The thumb of our prosthetic hand has a bulky knuckle with moving gears. Two hard half-shells enclose it, and a silicone boot is stretched over them. Design the half on the palm's side; the other meets it at the mid-plane.

Datum is the knuckle's axis at the mid-plane: x along the straight thumb, y the way it bends, z out through your half. The fixed block's side face is at z 8.5, with a tapped M2 hole at x -7, y 10, and the block ends at y 18. A rounded cap on the thumb sweeps a 19.7 mm radius, 6.5 mm to each side, as the thumb turns 90° from x to y. A gear housing fills the corner below x -12.5 and y -13.5. The thumb's carrier has its face at x -16.7. A silicone web 0.6 mm thick has its foot on that plane, under your shell's base, and passes on between the shell and the gear housing.

The boot's outer surface is limited to z 11.5 and it is 1.5 mm thick. Expect knocks and splashes. 200 a year.

This is a thin double-curved shell wanted 200 times a year, so I print it in nylon powder and buy no mould. PA12 also takes knocks without cracking.

The wall is 1.2 mm. Round the back its inside radius is 20.3 mm, which leaves the sweeping cap 0.6 mm. Its flat side spans z 8.8 to 10, so the boot's 1.5 mm ends exactly at the limit.

One countersunk M2 screw holds it to the block. The shell stands 0.3 mm off the block's side, so I add a 6 mm pad round the screw that closes the gap; without it the screw would pull the wall in. The front is open for the thumb's whole 90°. The base is cut back round the gear housing's corner and stops 0.6 mm short of the carrier's face, which is the web's thickness. At the mid-plane the edge is 0.1 mm back, so that the two halves never hold each other off their seats.

The model, in CadQuery:

```python
"""Palm shroud. The half of the thumb's shroud on the palm's side."""

import cadquery as cq

THUMB_X = 28.5
THUMB_REACH = 20.5
THUMB_BLOCK_WIDTH = 17
THUMB_SEAT = -16.7
THUMB_FOOT = 18
SHROUD_SCREW = (-7, 10)
WORM_BOX_TOP = 15
GUARD_R = 8
COVER = 1.5
FAIRING = 1.2
WEB_WALL = 0.6
BOOT_END = 48.9
BOOT_R = 23
BOOT_WIDTH = 23


def boot_body(inset):
    """The bulb round the thumb's knuckle, so far under the boot's outer surface."""
    r, half, edge = BOOT_R - inset, BOOT_WIDTH / 2 - inset, 9.8 - inset
    front = THUMB_FOOT + COVER + FAIRING + 0.4 - inset
    bulb = (
        cq.Workplane("XZ")
        .moveTo(0, -half)
        .lineTo(r - edge, -half)
        .tangentArcPoint((edge, edge))
        .lineTo(r, half - edge)
        .tangentArcPoint((-edge, edge))
        .lineTo(0, half)
        .close()
        .revolve(180, (0, 0), (0, -1))
    )
    middle = (
        cq.Workplane("XY")
        .box(2 * r, 4, 2 * half, centered=(True, False, True))
        .edges("|Y")
        .fillet(edge)
    )
    nose = (
        cq.Workplane("XY", origin=(0, 0, -half))
        .polyline([
            (-BOOT_R - 1 - inset, -11),
            (-5, -11),
            (-5, 2),
            (19 - 1.8 * inset, 2),
            (-9 - 0.3 * inset, front),
            (-BOOT_R - 1 - inset, front),
        ])
        .close()
        .extrude(2 * half)
        .edges("|Z")
        .edges(cq.selectors.NearestToPointSelector((-9 - 0.3 * inset, front, 0)))
        .fillet(6 - inset)
        .edges()
        .filter(lambda e: e.Center().y > 5 and abs(e.Center().z) > 1 and e.Center().x > -BOOT_R)
        .fillet(3.2 - inset)
    )
    return bulb.union(middle).union(nose)


def boot_base():
    """Cuts the base back from the gear housing's corner and the carrier's face, with room for the web between."""
    guard = GUARD_R + WEB_WALL + 0.8 - THUMB_REACH
    box = WORM_BOX_TOP + WEB_WALL + 2 - THUMB_X
    sole = THUMB_SEAT + WEB_WALL
    nose = BOOT_END - THUMB_X
    return (
        cq.Workplane("XY", origin=(0, 0, -20))
        .polyline([
            (-40, -40),
            (guard, -40),
            (guard, box),
            (sole + 0.8, box),
            (sole, box + 0.8),
            (sole, nose - 0.8),
            (sole + 1.5, nose),
            (0, nose),
            (0, 40),
            (-40, 40),
        ])
        .close()
        .extrude(40)
        .edges("|Z")
        .edges(cq.selectors.NearestToPointSelector((guard, box, 0)))
        .fillet(1)
    )


side = THUMB_BLOCK_WIDTH / 2
screw_pad = cq.Workplane("XY", origin=(*SHROUD_SCREW, side)).circle(3).extrude(1)
far_side = (
    cq.Workplane("XY", origin=(0, 0, -20))
    .polyline([(40, -30), (2, -24), (2, -15), (5, -8), (4, 2.5), (-3.2, 6.5), (-4.2, 30), (40, 30)])
    .close()
    .extrude(40)
)
palm_half = cq.Workplane("XY", origin=(0, 0, 0.1)).box(100, 100, 20, centered=(True, True, False))

shroud = (
    boot_body(COVER)
    .cut(boot_body(COVER + FAIRING))
    .union(screw_pad)
    .cut(boot_base())
    .cut(far_side)
    .intersect(palm_half)
    .copyWorkplane(cq.Workplane("XY", origin=(0, 0, BOOT_WIDTH / 2 - COVER)))
    .pushPoints([SHROUD_SCREW])
    .cskHole(2.2, 4.6, 90)
)

result = shroud
```
